Please design the large gear on a loom's take-up roll. It meets a pinion of module 3 with 16 teeth, 20° pressure angle, at a centre distance of 120. The datum is the outer side of the roll's bearing inner ring, against which the gear seats. The pinion's teeth lie from 23 to 57. The shaft is 50 in diameter and ends at 63, where a washer of 64 and an M12 bolt hold the gear endwise; it has a 14 x 9 x 40 key centred at 40. Up to 7 from the datum the gear passes inside the bearing's housing and a circlip with an 80 bore. The nearest wall of the oil bath is 103 from the axis. Torque is 530 N m at under 2 rpm, for years on end.

The centre distance and pinion leave one tooth count: 2 x 120 / 3 − 16 = 64. The tip diameter is 198, which clears the nearest wall by 4.

I turn it from C45, broach the keyway, hob the teeth and harden them by induction. At this slow speed the oil film is thin, so hard flanks matter. The bore is ground last, after the heat.

Tooth force is 530 / 0.096 = 5.5 kN. With a face of 30 and a form factor of about 0.42, root stress is near 150 MPa. The teeth lie from 25 to 55, inside the pinion's 34, so small end errors cost no contact.

The hub is 63 long, the full length of the shaft end. It is 84 in diameter, but only 62 for the first 13, where it passes the circlip and meets the bearing's inner ring.

The model, in CadQuery:

```python
"""Take up wheel. The brief's datum lies at x = 17, and +x runs toward the shaft's end."""

import math
import cadquery as cq

KEY_PLAY = 0.05  # D10 keyways in hubs
THINNING = 0.05
JOURNAL_D = 50
HOLDER_SHOULDER = 17
TAKE_UP_MODULE, TAKE_UP_TEETH, TAKE_UP_FACES = 3, 64, (42, 72)
GEAR_END = 80
KEY_WIDTH, KEY_DEPTH = 14, 3.8
LEAD = 1


def polar(radius, angle):
    return radius * math.cos(math.radians(angle)), radius * math.sin(math.radians(angle))


def flank(module, teeth, thinning=THINNING):
    """Radius and half angle of a 20 degree involute tooth, from root to tip."""
    pitch = module * teeth / 2
    base, root, tip = pitch * math.cos(math.radians(20)), pitch - 1.25 * module, pitch + module

    def involute(radius):
        angle = math.acos(base / radius)
        return math.tan(angle) - angle

    half = (math.pi / 2 - thinning) * module / (2 * pitch) + involute(pitch)
    return [(r, math.degrees(half - involute(r))) for r in (root, pitch, tip)]


def gear(module, teeth, start, end):
    """A spur gear along x, with a tooth on +y."""
    rows = flank(module, teeth)
    wheel = cq.Workplane("YZ", origin=(start, 0, 0))
    for k in range(teeth):
        middle = 360 * k / teeth
        rise = [polar(r, middle - half) for r, half in rows]
        fall = [polar(r, middle + half) for r, half in rows]
        wheel = wheel.lineTo(*rise[0]) if k else wheel.moveTo(*rise[0])
        wheel = wheel.threePointArc(rise[1], rise[2]).lineTo(*fall[2]).threePointArc(fall[1], fall[0])
    return wheel.close().extrude(end - start)


# A stepped hub, chamfered at both ends
hub = (
    cq.Workplane("XY")
    .polyline([
        (HOLDER_SHOULDER, 0),
        (HOLDER_SHOULDER, 62 / 2 - LEAD),
        (HOLDER_SHOULDER + LEAD, 62 / 2),
        (30, 62 / 2),
        (30, 84 / 2),
        (GEAR_END - LEAD, 84 / 2),
        (GEAR_END, 84 / 2 - LEAD),
        (GEAR_END, 0),
    ])
    .close()
    .revolve(360, (0, 0, 0), (1, 0, 0))
)

# An H7 bore along x with its keyway up
length = GEAR_END - HOLDER_SHOULDER
bore = cq.Workplane("YZ", origin=(HOLDER_SHOULDER, 0, 0)).circle(JOURNAL_D / 2).extrude(length)
keyway = cq.Workplane("XY").box(
    length, KEY_WIDTH + KEY_PLAY, JOURNAL_D / 2 + KEY_DEPTH, centered=(False, True, False)
).translate((HOLDER_SHOULDER, 0, 0))

result = gear(TAKE_UP_MODULE, TAKE_UP_TEETH, *TAKE_UP_FACES).union(hub).cut(bore).cut(keyway)
```
